Eleven in-line plugs join two runs of a robot's harness inside its base, and their sockets need a rack. A fitter unplugs them one at a time from below when a run is worn.

What it meets:
- Sockets: body 10 × 8 mm. Two spring ears make it 12.4 mm wide and grip a wall 2 mm thick. Once through, barbs spread to 13.7 mm, and a rib 10 mm high stops on the wall's other face.
- A flat sheet above, with two M3 threads 60 mm apart across the row. The screws come from below.
- Room: 97 mm across, beside a battery tray, and 35 mm below the sheet.

No load but plugging by hand. Indoors, 120 racks a year.

Eleven sockets in one row would be over 150 mm wide, and there are 97. Two rows of six fit, with one window to spare.

The pitch comes from the sockets. At 15 mm across, neighbouring barbs stay 1.3 mm apart, and at 11 mm between rows the ribs keep 1 mm. Each window is 12.7 × 8.3 mm, which gives the socket 0.15 mm of play on each side. The wall is 94 × 24 mm and 2 mm thick, as the ears require.

A foot 3 mm thick and 14 mm deep runs along the top edge. Its two screws sit 9 mm behind the wall's front face, so the rack hangs 27 mm below the sheet.

Twelve windows with thin webs suit resin printing: there is no mould to pay for at this volume, and the part carries nothing heavy. It stays unpainted.

CAD program (OpenSCAD, mm):

```openscad
// Base socket holder.

$fn = 96;
eps = 0.01;

M3_CLEAR = 3.4;
LINE_W = 10;
LINE_H = 8;
LINE_EAR = 0.6;
LINE_PLAY = 0.15;
LINE_PITCH = [15, 11];
RACK_T = 2;
RACK_FOOT = 3;

BASE_RACK_COLUMNS = 6;
BASE_RACK_SCREWS = [for (side = [1, -1]) [9, side * 30]];

// Points (y, z): column by column, first the upper window.
function rack_windows(columns) =
    [for (k = [0 : columns - 1], row = [1, -1])
        [(k - (columns - 1) / 2) * LINE_PITCH[0], row * LINE_PITCH[1] / 2]];

// Half its width and half its height.
function rack_size(columns) = [columns * LINE_PITCH[0] / 2 + 2, LINE_PITCH[1] + 1];

size = rack_size(BASE_RACK_COLUMNS);
half = size[0];
high = size[1];

// The wall of a socket holder stands from x = 0 to RACK_T; the plugs come from -x.
// It runs up through the foot.
module rack_wall(columns) {
    difference() {
        translate([0, -half, -high])
            cube([RACK_T, 2 * half, 2 * high + RACK_FOOT]);
        for (p = rack_windows(columns))
            translate([RACK_T / 2, p[0], p[1]])
                cube([RACK_T + 2 * eps,
                      LINE_W + 4 * LINE_EAR + 2 * LINE_PLAY,
                      LINE_H + 2 * LINE_PLAY], center = true);
    }
}

module foot() {
    difference() {
        translate([0, -half, high])
            cube([BASE_RACK_SCREWS[0][0] + 5, 2 * half, RACK_FOOT]);
        for (p = BASE_RACK_SCREWS)
            translate([p[0], p[1], high - eps])
                cylinder(d = M3_CLEAR, h = RACK_FOOT + 2 * eps);
    }
}

union() {
    rack_wall(BASE_RACK_COLUMNS);
    foot();
}
```
